- We need the outer, internally lobed rotor of a small engine's oil pump.
- It turns freely in an aluminium pocket 30.1 across and 8 deep, closed by a flat machined face.
- The drive shaft, 8 across, stands 1.8 mm off the pocket's axis and turns at 3,000 rpm. It carries an inner rotor with one lobe fewer, whose outline will be generated from this part's lobes.
- Two 8 mm ports open in the flat face. They lie 10 mm either side of the shaft, square to the offset, and 0.8 mm from the pocket's centre line.
- Delivery: at least 4 L/min at 3,000 rpm. A relief valve opens at 4 bar, so the side load is up to 0.4 MPa x 30 x 8 = 96 N.
- Medium: engine oil at about 100 °C, drawn through a strainer.
- 3,000 pumps are built a year.

The lobed bore has straight walls, so a press tool forms it directly in sintered steel, and no cutter has to follow the curves. Rim and faces are ground, because their gaps decide the leakage. The rotor is hardened, as its rim slides in the pocket and its lobes on the inner rotor.

- **Lobes:** five, of radius 7, centred on a 15 mm radius. The four-lobed inner rotor then reaches from 6.15 to 9.75 mm, which leaves 2.1 mm of wall over the shaft. The pair sweeps about π x (9.75² - 6.15²) x 10.94 = 1.97 cm³ a turn, or 5.9 L/min before leakage.
- **Delivery:** with hot oil at 4 bar, a pump this small delivers about 80% of what it sweeps: 0.8 x 5.9 = 4.7 L/min, over the 4 needed. Rotors for a pocket 8 deep sweep only 4.3 L/min and deliver 3.4, 0.6 too little. So both rotors are 10.94 wide, and the pump body's designer is asked for a pocket 11 deep instead of 8. The shaft's designer is asked to make the 8 mm seat of the inner rotor, with its flat, 3 mm longer. The side load rises from 96 N to 0.4 x 30 x 11 = 132 N.
- **Hollows:** the inner lobes need a radius of 15 - 7 + 2 x 1.8 = 11.6. The bore is cut to 11.8, so they pass clear. The rim is still 3.2 thick there.
- **Fits:** the rim is 30, with 0.05 all round. The width is 10.94, with 0.06 of end play in the pocket 11 deep.
- **Speed:** with five lobes against four it turns at 2,400 rpm.

The model, in build123d:

```python
"""Outer rotor."""

from math import cos, radians, sin
from build123d import *

ADD = Mode.ADD
CUT = Mode.SUBTRACT


def polar(r, angle, about=(0, 0)):
    return about[0] + r * cos(radians(angle)), about[1] + r * sin(radians(angle))


def ring_of(r, count, first=0):
    return [polar(r, first + 360 * k / count) for k in range(count)]


def disc(d, about=(0, 0), bore=0):
    circle = lambda size: Wire.make_circle(size / 2, Plane(origin=about))
    return Face(circle(d), [circle(bore)] if bore else [])


def discs(d, centres, bore=0):
    return [disc(d, centre, bore) for centre in centres]


def pad(plane, faces, start, end, mode=ADD):
    faces = faces if isinstance(faces, list) else [faces]
    add([Solid.extrude(plane.offset(start) * face, plane.z_dir * (end - start)) for face in faces], mode=mode)


def along_x(faces, start, end, mode=ADD):
    """Extrudes a sketch in (y, z)."""
    pad(Plane.YZ, faces, start, end, mode)


ROTOR_D, ROTOR_W, ROTOR_LOBES, ROTOR_THROW, LOBE_CIRCLE, LOBE_R = 30, 11, 5, 1.8, 15, 7


def outer_rotor_bore():
    return (disc(2 * (LOBE_CIRCLE - LOBE_R + 2 * ROTOR_THROW) + 0.4) - discs(2 * LOBE_R, ring_of(LOBE_CIRCLE, ROTOR_LOBES))).face()


with BuildPart() as rotor:
    along_x(disc(ROTOR_D), 0.03, ROTOR_W - 0.03)
    along_x(outer_rotor_bore(), 0, ROTOR_W, CUT)

result = rotor.part
```
